Copper at 600 V must be kept off the steel in each slot of a motor's stator. Seen from the shaft's axis, the slot's roof is at 30.4 mm and its floor at 44.6 mm; it is 8.0 mm wide at the roof and 15.6 mm at the floor, with a 3 mm opening in the middle of the roof. The stack is 90 mm long. The wire lies no closer than 0.35 mm to the steel and runs straight for 3.5 mm past each end of the stack. After winding, a flat strip 7.1 mm wide is slid in under the roof to close the opening. The winding may reach 130 °C and is soaked in resin. We need 144,000 a year.

PET film, 0.3 mm thick, fits inside the 0.35 mm left between wire and steel. It is good for about 130 °C, so it sets the winding's limit and leaves no reserve. Each piece is cut flat on a steel-rule die and folded hot over a form, which is cheap tooling for a simple strip.

The film follows the floor and both flanks, then turns in under the roof as two lips of 2.5 mm that end at the opening. The closing strip overlaps each lip by about 2 mm, so no bare steel faces the copper there.

It is 97 mm long and stands 3.5 mm out of each end of the stack, as far as the wire runs straight. The inside bends are 0.6 mm at the floor and 0.35 mm at the lips, to keep the film close to the slot's corners.

The part in CadQuery (millimetres):

```python
"""Slot liner. Film about +X: its back on the slot's floor, its lips folded under the tooth tips as far as the opening."""

import math
import cadquery as cq

SHEET = 0.5
LAMINATIONS = 180
STACK = LAMINATIONS * SHEET
SLOTS = 12
HALF_PITCH = math.radians(180 / SLOTS)
TOOTH_W = 8
SLOT_OPENING = 3
SLOT_TOP = 30.4  # along the slot's middle
SLOT_FLOOR = 44.6
LINER_T = 0.3
LINER_BEND = 0.6
LIP_BEND = 0.35
OVERHANG = 3.5  # of liner and closing strip, beyond each end of the stack; the wire runs straight as far
LINER_L = STACK + 2 * OVERHANG


def slot_half_width(s, gap=0):
    """From the slot's middle to a tooth's flank, or to a line that keeps a gap from it, at s from the axis."""
    return s * math.tan(HALF_PITCH) - (TOOTH_W / 2 + gap) / math.cos(HALF_PITCH)


def leg(gap):
    top, floor = SLOT_TOP + gap, SLOT_FLOOR - gap
    return [(top, SLOT_OPENING / 2), (top, slot_half_width(top, gap), LIP_BEND + LINER_T - gap), (floor, slot_half_width(floor, gap), LINER_BEND + LINER_T - gap)]


half = leg(LINER_T)[::-1] + leg(0)
points = half + [(s, -t, *corner) for s, t, *corner in half[::-1]]

liner = (
    cq.Workplane("XY")
    .workplane(offset=-LINER_L / 2)
    .polyline([p[:2] for p in points])
    .close()
    .extrude(LINER_L)
)
# a third number rounds that corner
for x, y, *radius in points:
    if radius:
        liner = liner.edges(cq.selectors.NearestToPointSelector((x, y, 0))).fillet(radius[0])

result = liner
```
